Under the curved trough of a blender, a sliding blade runs in a flat housing that is open at both ends, and this piece closes one end to keep fingers and dirt out. The trough's outer radius is 539.5 mm; two side rails 18 mm high end against the piece, their outer edges 17.5° from the lowest line, and a sheet pan of 558.6 mm inner radius covers the housing, reaching 17.8° to each side and 10 mm past the rails' ends. The pan rests on the rails over 1 mm shims, and when these are taken out for wear it must still bear on the rails alone, or a seal inside loses its squeeze; 60 pieces are needed a year, and they carry no working load.

The bar must close the end without ever holding the pan up, or the seal inside would lose its squeeze. It is 17 mm high, 1 mm less than the rails. That leaves 2.1 mm above the pan with the shims in and about 1.1 mm with them out, both too little for a finger. At the rails' full 18 mm, only about 0.1 mm would be left with the shims out. Laser cutting, the rolled trough and the welding can together take up more than that 0.1 mm, and the bar could then hold the pan up. Dirt does get through such a gap, at 18 mm height as at 17 mm, so the bar alone does not keep it out. Once the pan is screwed on, the gap is filled with a bead of food-grade silicone, which cannot hold the pan up; it is cut out before the shims are changed, and renewed afterwards.

Its inner edge follows the trough's 539.5 mm radius. It runs 17.8° to each side, as far as the pan, and so covers the rails' ends, all but the outermost 1 mm of their height.

The curve lies in the plane of the plate. The bar is therefore laser-cut in one go from flat stainless plate and needs no rolling. At 10 mm thick it fills the pan's overhang and ends flush with it.

The model, in FreeCAD, shows the bar without the silicone bead, which is laid at assembly:

```python
"""Gate end bar."""

import math

import FreeCAD as App
import Part
from FreeCAD import Vector

PLATE = 10  # the bar's thickness
TROUGH_R = 533.5
WALL = 6
SHELL_R = TROUGH_R + WALL
RAIL_T = 18
PAN_ROOM = 1  # the bar is this much lower than the rails, so that it never holds the pan up
PAN_ANGLE = 17.8

r = SHELL_R
t = RAIL_T - PAN_ROOM
angle = PAN_ANGLE
start = 0
end = PLATE

dx = math.sin(math.radians(angle))
dz = -math.cos(math.radians(angle))

inner_left = Vector(-r * dx, start, r * dz)
inner_right = Vector(r * dx, start, r * dz)
outer_left = Vector(-(r + t) * dx, start, (r + t) * dz)
outer_right = Vector((r + t) * dx, start, (r + t) * dz)

profile = Part.Wire([
    Part.Arc(outer_left, Vector(0, start, -(r + t)), outer_right).toShape(),
    Part.LineSegment(outer_right, inner_right).toShape(),
    Part.Arc(inner_right, Vector(0, start, -r), inner_left).toShape(),
    Part.LineSegment(inner_left, outer_left).toShape(),
])

result = Part.Face(profile).extrude(Vector(0, end - start, 0))
Part.show(result)
```
